One hinge shaft serves both outer joints of a robot finger. Datum: the middle of the joint.

The link beyond the joint turns on it in two PTFE-lined bushes of 3 mm bore. In the more heavily loaded joint these reach from 3.15 to 6.15 mm out on each side, and each pushes with up to 180 N when a motor stalls. The fork of the link before it holds the shaft in 3 mm holes. Its cheeks start 6.35 mm from the middle and end at 10 mm, in round recesses 5.6 mm across. The shaft must stay in place sideways without clamping the fork, and come out with a hand tool. Travel is 90°, in a dry lab. Make 180 a year.

A lined bush wants a hard, smooth partner, so this is 420 stainless steel, turned, hardened and ground to 3 mm.

Each end is tapped M2, 5 mm deep, for a screw whose head sits in the fork's recess. The shaft is 20.4 mm long against 20 mm over the fork. The heads therefore tighten on the shaft's ends, and the fork keeps 0.4 mm of freedom.

The tapping reaches past the cheek's inner face, so I reckon with the hollow section. From the middle of a cheek to the middle of its bush is 3.5 mm, so 180 N gives 630 N mm; on a 3 mm shaft with a 2 mm hole that is about 300 MPa, far below what hardened 420 bears. The middle 8 mm stays solid. Chamfers of 0.2 mm lead the shaft through the bushes without scraping their lining.

CAD program (build123d, mm):

```python
"""Finger shaft."""

from build123d import *

SHAFT_D = 3
SHAFT_TAP = 5
SHAFT_OVER = 0.4
HEAD_SEAT = 10
SIDES = (-1, 1)
CUT = Mode.SUBTRACT
UPWARD = (Align.CENTER, Align.CENTER, Align.MIN)
FINGER_SHAFT_L = 2 * HEAD_SEAT + SHAFT_OVER


def rod(d, start, end, mode=Mode.ADD):
    way = Vector(end) - Vector(start)
    with Locations(Plane(origin=start, z_dir=way)):
        Cylinder(d / 2, way.length, align=UPWARD, mode=mode)


length = FINGER_SHAFT_L

with BuildPart() as shaft:
    Cylinder(SHAFT_D / 2, length)
    chamfer(shaft.edges().filter_by(GeomType.CIRCLE), 0.2)
    for s in SIDES:
        rod(2, (0, 0, s * length / 2), (0, 0, s * (length / 2 - SHAFT_TAP)), CUT)
        rod(1.6, (0, 0, s * length / 2), (0, 0, s * (length / 2 - SHAFT_TAP - 1.2)), CUT)

result = shaft.part
```
